Design the fixed body of an outdoor 50 A socket, 20,000 a year; sizes run from the opening's centre on the wall face, X across, Y up, Z outward. Four 3.5 mm screws at 44 x 40 mm hold it over a round-ended opening of 52 x 25 mm, sealed by 1.5 mm foam, against 200 N along Z. A connector carrier welds in from the front: plate 51.6 x 45.4 mm with its underside at Z 4.4, a shear bead 50 x 43 mm outside that bites 0.25 mm all round, and a neck of 47.4 x 20.8 mm passing through. A 2.5 mm pin at Y 29.5, Z 10.5 carries a lid, 60 mm wide and 16 mm off the wall, whose 35.2 mm wide tail turns at radius 4.3. The body must hold the lid at 82° by bumps reaching radius 4.65 at X −10.3 to −4, stop it at 160°, catch its 0.8 mm hook (tip at Y −26.5, Z 3), and anchor a spring leg 1.8 mm below the pin's axis.

One PA6 moulding, parted at the wall face, can hold the pin, latch and stop in fixed relation; side pins form the hinge bores. These are 2.4 mm, tight on the 2.5 mm pin.

The 5 mm flange is cored from behind. A 1 mm recess squeezes the foam by a third, while rim and screw bosses bear on the wall. A spigot 50.6 x 24 mm and 3 mm deep centres the body in the opening.

To hold the lid, a rib stands on a tongue 21.5 x 6 x 3 mm cut into the flange. A bump bends it about 1 mm at 18.4 mm from its root, 1.3% strain. Its slit lies outside the gasket, so water in it stays in front of the seal. Above the tongue a ledge stops the lid at 160°.

At the bottom, the latch ledge reaches 0.9 mm over the hook in the middle and 0.6 mm at the ends, where a bowing lid gives least.

The model, in CadQuery:

```python
"""Base."""

from math import radians, tan
import cadquery as cq

WIDTH, HEIGHT, DEPTH = 60.3, 68, 16
TOP, BOTTOM, FLANGE = 35.5, -29.5, 5
WALL, DRAFT, LEAN, PLAY = 2, 1, 20, 0.2
SLOPE = tan(radians(DRAFT))
FLANGE_TAPER, TOP_R, BOTTOM_R, TOP_ARCH = 0.15, 10.5, 11.5, 0.8
BROW = [(7.5, 35.1, 10), (10, 34.6, 9.3), (12, 33.6, 8), (14, 31.2, 6), (16.5, 26, 4)]  # z, upper edge, corner radius
FLAT_X, FLAT_Y, FLAT_R = 22, 20, 12  # the flat middle of the lid
CRESCENT, CRESCENT_W, CRESCENT_H = (40, 48.8, 13), 29, 0.8
SCREW_PITCH = (44, 40)
SCREW_HOLE = 3.8
POCKET_ROWS = [(34, 3.5, 8, (2.4, 1.2)), (-24.3, 4.5, 6, (3.5, 1.2))]  # y, pitch, count, size
RAMP_CORE_PITCH, RAMP_CORE = (56, 26), (1, 10)
CHEEK_WALL, CHEEK_CORE = 3, [(1, 6, 5.4), (12, 4, 3.6)]  # the pin's seat; z, across, high
PIN_Y, PIN_Z, PIN_L = 29.5, 10.5, 53
PIN_D = 2.5
PRESS = 0.1  # how far the bore is under the pin, whose knurls add 0.2 over their crests
CHEEK_X = 17.8
CHEEK_Y = 25.7
RAMP_X, RAMP_Z, RAMP_END, RAMP_R = 26.8, 9.9, -8.5, 2
TAIL_X = CHEEK_X - PLAY
NOTCH_X = -15.3
FULL = 160
SCOOP_R = 5.3  # the hinge's floor rises to a ledge that stops the lid, 2 higher than the flange
RELIEF = [(TAIL_X, 6.3), (22, 6), (25, 5.6), (26.8, 5.2), (27.6, 4.1)]  # x, radius that clears the cheek
SWING_GAP = 0.35  # between that relief and the cheek's edge
KNUCKLE_X = -10.3
KNUCKLE_W = 6.3
WIRE = 0.4
COIL_R = 1.8
TONGUE_Y, TONGUE_W, TONGUE_L, TONGUE_T, SLIT = 28.6, 6, 21.5, 3, 1
RIB_R, RIB_W, RIB_REACH, RIB_TILT = 1, 5, 4.5, 0.04  # the rib lies level when the tongue is half bent
SKIRT_Y = BOTTOM + FLANGE_TAPER + PLAY * tan(radians(LEAN))
TAB_Y = SKIRT_Y + WALL
HOOK = 0.8
HOOK_Z = 3
HOOK_SLOPE = tan(radians(48))
LEDGE, LEDGE_Z = 0.9, 4.1  # how far the ledge reaches over the hook, and the middle of its crest
LEDGE_ARCH = 0.3  # the ledge falls back toward its ends, where the tab bows least
OVAL = (14, 7)
PLATE = (51.6, 45.4)
PLATE_R = 19
SEAT_Z = 4.4
SCALLOP_R = 4
NECK, SPIGOT, SPIGOT_L = (47.4, 20.8), (50.6, 24), 3
NECK_Z = 3.4
WELD_R = 17.75
WELD_H = 1.5
PILOT_H = 0.5
STEP_Z = SEAT_Z - WELD_H - PILOT_H - PLAY
RIM = 1.5
RECESS = 1
BOSS_D = 5.4
LANDS = [(TOP, 29, 12, 2), (BOTTOM, 38, 4.4, 2), (BOTTOM, 28, 6.7, 1)]  # edge, width, reach, radius
HINGE = ((0, PIN_Y, PIN_Z), (1, PIN_Y, PIN_Z))


def rounded(width, height, radius):
    """A rectangle with round corners."""
    return cq.Sketch().rect(width, height).vertices().fillet(radius).reset()


def smooth_loft(sections):
    """A smooth solid through sketches, paced by the distance between them."""
    wires = [face.outerWire() for section in sections for face in section]
    return cq.Workplane(obj=cq.Solid.makeLoft(wires))


def outline(inset=0, top=None, top_r=None):
    """The flange's outline, drawn in by inset."""
    top, bottom, side = top or TOP - inset, BOTTOM + inset, WIDTH / 2 - inset
    wire = (
        cq.Workplane()
        .moveTo(-side, top - TOP_ARCH)
        .lineTo(-side, bottom)
        .lineTo(side, bottom)
        .lineTo(side, top - TOP_ARCH)
        .threePointArc((0, top), (-side, top - TOP_ARCH))
        .close()
        .val()
    )
    return (
        cq.Sketch()
        .face(wire)
        .vertices(">Y").fillet(top_r or TOP_R - inset).reset()
        .vertices("<Y").fillet(BOTTOM_R - inset).reset()
    )


def plate_outline(grow=0):
    """The carrier's plate, scalloped round the screw heads."""
    return (
        rounded(PLATE[0] + 2 * grow, PLATE[1] + 2 * grow, PLATE_R + grow)
        .rarray(*SCREW_PITCH, 2, 2)
        .circle(SCALLOP_R - grow, mode="s")
        .reset()
        .vertices()
        .filter(lambda v: abs(v.X) > PLATE[0] / 4 and abs(v.Y) > PLATE[1] / 4)
        .fillet(3 + grow)
        .reset()
    )


def gasket_recess():
    """The recess behind the flange."""
    recess = cq.Workplane().placeSketch(outline(RIM)).extrude(RECESS)
    for edge, width, reach, radius in LANDS:
        land = cq.Workplane(origin=(0, edge, 0)).placeSketch(rounded(width, 2 * reach, radius)).extrude(RECESS)
        recess = recess.cut(land)
    return (
        recess
        .cut(cq.Workplane().slot2D(*SPIGOT).extrude(RECESS))
        .cut(cq.Workplane().rarray(*SCREW_PITCH, 2, 2).circle(BOSS_D / 2).extrude(RECESS))
    )


def lid_side():
    """All that lies on the lid's side of the seam."""
    return (
        cq.Workplane("YZ")
        .polyline([
            (-HEIGHT, FLANGE), (RAMP_END, FLANGE), (CHEEK_Y, RAMP_Z),
            (CHEEK_Y + DEPTH * SLOPE, RAMP_Z + DEPTH), (-HEIGHT, RAMP_Z + DEPTH),
        ])
        .close()
        .extrude(WIDTH, both=True)
        .edges(cq.selectors.NearestToPointSelector((0, CHEEK_Y, RAMP_Z)))
        .fillet(1.5)
    )


# The lid's face: flat in the middle, falling away most toward the hinge
sections = []
for step in (0, 0.4, 0.8, 1.3, 2.4):
    upper, lower, top, bottom = FLAT_X + 4.5 * step, FLAT_X + 8 * step, FLAT_Y + 11 * step, -FLAT_Y - 20 * step
    section = (
        cq.Sketch()
        .polygon([(-lower, bottom), (lower, bottom), (upper, top), (-upper, top), (-lower, bottom)])
        .vertices(">Y").fillet(FLAT_R - 4 * step).reset()
        .vertices("<Y").fillet(FLAT_R).reset()
    )
    sections.append(section.moved(cq.Location((0, 0, DEPTH - 2 * step**2))))
crown = smooth_loft(sections)

# The outer form that the shut lid shares with the cheeks and ramps of the base, from the foot of the ramps up
sections = [
    outline(FLANGE_TAPER + (z - FLANGE) * tan(radians(LEAN)), top, radius).moved(cq.Location((0, 0, z)))
    for z, top, radius in [(FLANGE, None, None), *BROW]
]
hull = (
    smooth_loft(sections)
    .intersect(crown)
    .intersect(
        cq.Workplane(origin=(0, RAMP_END - WALL, 0)).box(WIDTH, HEIGHT, HEIGHT, centered=(True, False, False))
    )
)
front = hull.faces().filter(lambda face: face.normalAt().z > 0.85).edges().vals()
sides = hull.faces().filter(lambda face: 0.1 < face.normalAt().z < 0.85).edges().vals()
hull = hull.newObject([edge for edge in front if any(edge.isSame(other) for other in sides)]).fillet(0.5)

stop = (
    cq.Workplane("YZ", origin=(0, TONGUE_Y + TONGUE_W / 2 + SLIT, FLANGE))
    .rect(SCOOP_R, SCOOP_R, centered=False)
    .extrude(CHEEK_X + PLAY, both=True)
    .cut(cq.Workplane("YZ", origin=(0, PIN_Y, PIN_Z)).circle(SCOOP_R).extrude(WIDTH, both=True))
    .intersect(hull)
    .cut(crown.rotate(*HINGE, -FULL))
)

# Cheeks and ramps
base = (
    hull
    .cut(lid_side())
    .cut(
        cq.Workplane(origin=(0, CHEEK_Y - (RAMP_Z - FLANGE) * SLOPE - HEIGHT / 2, FLANGE))
        .placeSketch(rounded(2 * RAMP_X, HEIGHT, RAMP_R))
        .extrude(DEPTH, taper=-DRAFT)
    )
    .cut(cq.Workplane(origin=(0, 0, FLANGE)).rect(2 * CHEEK_X, 2 * HEIGHT).extrude(DEPTH, taper=-DRAFT))
)
swing = (
    cq.Workplane(origin=(0, PIN_Y, PIN_Z))
    .polyline([(x, radius - SWING_GAP) for x, radius in RELIEF] + RELIEF[::-1])
    .close()
    .revolve(60, (0, 0, 0), (1, 0, 0))
    .rotate(*HINGE, 100)
)
base = base.cut(swing).cut(swing.mirror("YZ"))

# Flange, the lid's stop, and the spigot that enters the wall
flange = (
    cq.Workplane()
    .placeSketch(outline(), outline(FLANGE_TAPER).moved(cq.Location((0, 0, FLANGE))))
    .loft()
)
base = (
    base
    .union(flange)
    .union(stop)
    .union(cq.Workplane().slot2D(*SPIGOT).extrude(-SPIGOT_L, taper=DRAFT))
)

# Crescent ribs above and below the carrier, and its seat with a step for the weld bead
crescents = (
    cq.Workplane(origin=(0, 0, FLANGE))
    .placeSketch(rounded(*CRESCENT))
    .extrude(CRESCENT_H)
    .intersect(cq.Workplane(origin=(0, 0, FLANGE)).rect(CRESCENT_W, HEIGHT).extrude(CRESCENT_H))
    .cut(cq.Workplane(origin=(0, 0, FLANGE)).placeSketch(plate_outline(2 * PLAY)).extrude(CRESCENT_H))
)
base = (
    base
    .union(crescents)
    .cut(cq.Workplane(origin=(0, 0, SEAT_Z)).placeSketch(plate_outline(PLAY)).extrude(FLANGE - SEAT_Z))
    .cut(
        cq.Workplane(origin=(0, 0, SEAT_Z))
        .placeSketch(rounded(OVAL[0] + 2 * WELD_R, OVAL[1] + 2 * WELD_R, WELD_R))
        .extrude(STEP_Z - SEAT_Z)
    )
    .cut(
        cq.Workplane(origin=(0, 0, NECK_Z))
        .slot2D(NECK[0] + 2 * PLAY, NECK[1] + 2 * PLAY)
        .extrude(-NECK_Z - SPIGOT_L, taper=DRAFT)
    )
)

# Gasket recess and coring from behind
base = base.cut(gasket_recess())
for y, pitch, count, size in POCKET_ROWS:
    pockets = (
        cq.Workplane(origin=(0, y, 0))
        .rarray(pitch, 1, count, 1)
        .rect(*size)
        .extrude(FLANGE - WALL, taper=DRAFT)
    )
    base = base.cut(pockets)
base = base.cut(cq.Workplane().rarray(*RAMP_CORE_PITCH, 2, 2).rect(*RAMP_CORE).extrude(FLANGE - WALL))
sections = []
for z, across, high in CHEEK_CORE:
    low = z * SLOPE
    pocket = (
        cq.Sketch()
        .polygon([(low, low), (low + across, low), (low + across, low + high), (low, low + high), (low, low)])
        .vertices(">X and >Y")
        .fillet(high - 0.5)
        .reset()
    )
    sections.append(pocket.moved(cq.Location((CHEEK_X + CHEEK_WALL, CHEEK_Y + WALL - PLAY, z))))
core_out = cq.Workplane().placeSketch(*sections).loft()
base = base.cut(core_out).cut(core_out.mirror("YZ"))

# Detent tongue, whose slit lies outside the gasket and drains forward; its rib; the post for the spring's leg
inner, outer = TONGUE_W / 2, TONGUE_W / 2 + SLIT
slit = (
    cq.Sketch()
    .polygon([
        (-SLIT, -outer), (TONGUE_L, -outer), (TONGUE_L, -inner), (0, -inner),
        (0, inner), (TONGUE_L, inner), (TONGUE_L, outer), (-SLIT, outer), (-SLIT, -outer),
    ])
    .vertices()
    .fillet(0.45)
    .reset()
)
relief = (
    cq.Workplane(origin=(KNUCKLE_X + TONGUE_L / 2, TONGUE_Y, FLANGE - 2 * TONGUE_T))
    .rect(TONGUE_L + 2 * SLIT + 2 * TONGUE_T * SLOPE, TONGUE_W + 2 * SLIT + 2 * TONGUE_T * SLOPE)
    .extrude(TONGUE_T, taper=DRAFT)
    .faces(">Z")
    .edges(">X")
    .fillet(0.8)
)
rib = (
    cq.Workplane(
        "YZ",
        origin=(KNUCKLE_X + (KNUCKLE_W - RIB_W) / 2, PIN_Y, PIN_Z - RIB_REACH + RIB_TILT * RIB_W / 2),
    )
    .moveTo(-RIB_R, 0)
    .threePointArc((0, RIB_R), (RIB_R, 0))
    .lineTo(RIB_R, -2 * RIB_R)
    .lineTo(-RIB_R, -2 * RIB_R)
    .close()
    .val()
)
rib = cq.Solid.extrudeLinear(cq.Face.makeFromWires(rib), cq.Vector(1, 0, -RIB_TILT).normalized() * RIB_W)
post = (
    cq.Workplane(origin=(NOTCH_X - 2 * PLAY - 3, PIN_Y - COIL_R - WIRE / 2 - 1.5, FLANGE))
    .box(3, 1.5, 2, centered=False)
)
base = (
    base
    .cut(
        cq.Workplane(origin=(KNUCKLE_X, TONGUE_Y, FLANGE - TONGUE_T))
        .placeSketch(slit)
        .extrude(FLANGE, taper=-DRAFT / 2)
    )
    .cut(relief)
    .union(cq.Workplane(obj=rib))
    .union(post)
)

# Latch notch with its ledge
notch = (
    cq.Workplane(origin=(0, TAB_Y + HOOK + PLAY - FLANGE / 2, 0))
    .rect(2 * (CHEEK_X + PLAY), FLANGE)
    .extrude(FLANGE, taper=DRAFT)
)
arch_r = CHEEK_X**2 / (2 * LEDGE_ARCH)
ledge = (
    cq.Workplane("YZ", origin=(0, TAB_Y + HOOK, HOOK_Z))
    .polyline([
        (0.5, -0.5 * HOOK_SLOPE), (0.5, FLANGE - HOOK_Z), (-LEDGE / 2, FLANGE - HOOK_Z),
        (-LEDGE, LEDGE_Z + PLAY / 2 - HOOK_Z), (-LEDGE, LEDGE * HOOK_SLOPE),
    ])
    .close()
    .extrude(CHEEK_X + 1, both=True)
    .intersect(cq.Workplane(origin=(0, TAB_Y + HOOK - LEDGE + arch_r, 0)).circle(arch_r).extrude(FLANGE))
)
base = base.cut(notch).union(ledge)

# Holes for the screws and the pin
lead_in = cq.Workplane(
    obj=cq.Solid.makeCone(
        (PIN_D - PRESS) / 2, 1.45, 4, cq.Vector(PIN_L / 2 - 2, PIN_Y, PIN_Z), cq.Vector(1, 0, 0)
    )
)
base = (
    base
    .cut(cq.Workplane().rarray(*SCREW_PITCH, 2, 2).circle(SCREW_HOLE / 2).extrude(FLANGE))
    .cut(cq.Workplane("YZ", origin=(0, PIN_Y, PIN_Z)).circle((PIN_D - PRESS) / 2).extrude(WIDTH, both=True))
    .cut(lead_in)
    .cut(lead_in.mirror("YZ"))
)

result = base
```
